This panel closes the rear of a mower's flat petrol tank, and goes on last but for the tank's ends.

Seen square on, from the tank's centre:
- The tank's front, top and floor are one folded sheet. Between top and floor the opening is 204 mm high.
- End plates close the tank at 336 mm left and right.
- Two inner baffles, 1.52 mm thick, stand upright at 0 and at 240 mm, on the side where the fuel tap is. Their rear edges reach the panel's outer face. They run from the floor to 18 mm below the top, and must be fixed to the panel, though nobody can reach inside.
- All seams are fuel-tight.
- Fuel presses with 1.5 kPa at the floor, three times that when it surges.
- Another wall stands 18 mm behind.
- 300 a year.

With the inside out of reach, the baffles must be welded from outside. So the panel has two slots, 1.72 mm wide, at 0 and 240 mm. Each baffle's edge comes through flush, and one seam both fixes and seals it.

The slots are open at the lower edge and stop 18 mm short of the upper one, as the baffles do. The panel thus stays in one piece and can be slid over both edges.

It is a flat laser-cut blank of 1.52 mm DC01, 672 × 204 mm, which fits between top and floor and is welded all round.

Treated as a strip 204 mm high under 4.5 kPa all over, it sees 0.75 × 0.0045 × 204² / 1.52² = 61 MPa. The baffles hold it in between and lower that, so it needs no beads, and nothing sticks out toward the wall behind.

The model, in build123d:

```python
"""Tank back."""

from build123d import *

T15 = 1.52
WELD_PLAY = 0.2
BOX_HALF = 336
TANK_Z = (490, 697)
TAP_X = 120
BAFFLE_X = 120
BAFFLE_VENT = 18

high = TANK_Z[1] - TANK_Z[0] - 2 * T15
with BuildPart() as back:
    with BuildSketch(Plane.XZ):
        Rectangle(2 * BOX_HALF, high)
        with Locations(*((TAP_X + k * BAFFLE_X, -BAFFLE_VENT) for k in (1, -1))):
            Rectangle(T15 + WELD_PLAY, high, mode=Mode.SUBTRACT)  # the baffles are welded through these slots
    extrude(amount=T15)

result = back.part
```
